Output shaft of a stepper motor, 20,000 a year. Positions run rearward from the mounting face.

- Coupling end: Ø6, 0 to 0.013 mm under size, standing 15 mm out.
- A fibre passes through from end to end: 3 mm clear.
- Two ball bearings 6 x 13 x 5, pressed on, at 2.2 to 7.2 and 41.2 to 46.2 mm. Inner rings are Ø8.2 outside and need an abutment of at least Ø6.8.
- Rotor pack from 8.3 to 39.8 mm, slid on from the rear and bonded. Bore Ø7 with a flat 3.1 mm from the axis, which sets the pack's angle; torque 0.09 N m.
- The pack contains two ring magnets magnetised along the axis. The shaft must not short-circuit them.
- Side load 50 N at 5 mm in front of the face, or 25 N at the tip, turning.
- The rotor runs with a 0.06 mm gap.
- The motor's rear face is at 52 mm.

A magnetic shaft would carry the magnets' field past the rotor's teeth, so this is austenitic stainless, 303, which also turns well. It is turned from bar, drilled from both ends at Ø3.3, and ground on journals and core seat in one holding, because the gap is only 0.06 mm.

A Ø8 collar between 7.2 and 8.3 mm serves two neighbours: the front bearing stops against one side and the rotor pack against the other. It stays within the Ø8.2 inner ring. The core seat is Ø6.97 with a flat at 3.08 mm, leaving a film for the adhesive. Its rear end, chamfered to Ø6.8, is the other bearing's shoulder.

Reliefs of Ø5.7 at the shoulders let rings and cores seat fully. The one under the front bearing's rear edge is the weakest section: with 25 N at the tip, 471 N mm / 16.1 mm³ = 29 MPa. This reverses with every turn, so fatigue decides, not yield: even tripled by the relief's sharp corner it is 87 MPa, well below the 200 or so that 303 endures.

The shaft ends at 51.5 mm, inside the rear face.

The part in CadQuery (millimetres):

```python
"""Shaft."""

import cadquery as cq

LENGTH = 52
STACK_FRONT = 6.5  # where the stator's sheets begin, behind the mounting face
LEAD_IN = 0.3
SHEET = 0.5
STATOR_SHEETS = 71  # the rear bearing is placed from the end of these
STACK = STATOR_SHEETS * SHEET
STACK_REAR = STACK_FRONT + STACK
ROTOR_FRONT = 8.3
CORE_BORE, CORE_FLAT = 7, 3.1
COLLAR_D, COLLAR_L = 8, 1.1  # on the shaft, between the front bearing and the first core
BEARING_BORE = 6
BEARING_W = 5
FRONT_BEARING = ROTOR_FRONT - COLLAR_L - BEARING_W
REAR_BEARING = STACK_REAR - 0.8  # against the end of the cores' seat
SHAFT_D = 6
SHAFT_OUT = 15
JOURNAL_D = BEARING_BORE + 0.004  # k5 for the inner rings
JOURNAL_FRONT = FRONT_BEARING - LEAD_IN
SHAFT_CHAMFER = 0.4
SHAFT_BORE, BORE_SINK = 3.3, 3.6  # runs right through, for air, a fibre or a draw screw
SEAT_D, SEAT_FLAT = CORE_BORE - 0.03, CORE_FLAT - 0.02  # the cores are bonded here
SHOULDER_D = 6.8  # the least abutment of a bearing 686
JOURNAL_REAR = REAR_BEARING + BEARING_W + LEAD_IN
SHAFT_END = LENGTH - 0.5
RELIEF_D, RELIEF_W = 5.7, 0.8

tip, collar, sink = -SHAFT_OUT, ROTOR_FRONT - COLLAR_L, (BORE_SINK - SHAFT_BORE) / 2
shaft = (
    cq.Workplane("XZ")
    .polyline([(d / 2, z) for d, z in (
        (SHAFT_BORE, tip + sink), (BORE_SINK, tip), (SHAFT_D - 2 * SHAFT_CHAMFER, tip), (SHAFT_D, tip + SHAFT_CHAMFER),
        # front journal, collar
        (SHAFT_D, JOURNAL_FRONT - LEAD_IN), (JOURNAL_D, JOURNAL_FRONT), (JOURNAL_D, collar - RELIEF_W), (RELIEF_D, collar - RELIEF_W), (RELIEF_D, collar),
        (COLLAR_D, collar), (COLLAR_D, ROTOR_FRONT), (RELIEF_D, ROTOR_FRONT), (RELIEF_D, ROTOR_FRONT + RELIEF_W),
        # the cores' seat, whose end is the rear bearing's shoulder
        (SEAT_D, ROTOR_FRONT + RELIEF_W), (SEAT_D, REAR_BEARING - LEAD_IN), (SHOULDER_D, REAR_BEARING), (RELIEF_D, REAR_BEARING), (RELIEF_D, REAR_BEARING + RELIEF_W),
        # rear journal, tail
        (JOURNAL_D, REAR_BEARING + RELIEF_W), (JOURNAL_D, JOURNAL_REAR), (SHAFT_D, JOURNAL_REAR + LEAD_IN), (SHAFT_D, SHAFT_END - SHAFT_CHAMFER),
        (SHAFT_D - 2 * SHAFT_CHAMFER, SHAFT_END), (BORE_SINK, SHAFT_END), (SHAFT_BORE, SHAFT_END - sink))])
    .close()
    .revolve(360, (0, 0), (0, 1))
)
# the flat clocks the cores and carries their torque
flat = (
    cq.Workplane("XY", origin=(0, SEAT_FLAT, ROTOR_FRONT + RELIEF_W / 2))
    .box(SEAT_D, 1, REAR_BEARING - ROTOR_FRONT, centered=(True, False, False))
)

result = shaft.cut(flat)
```
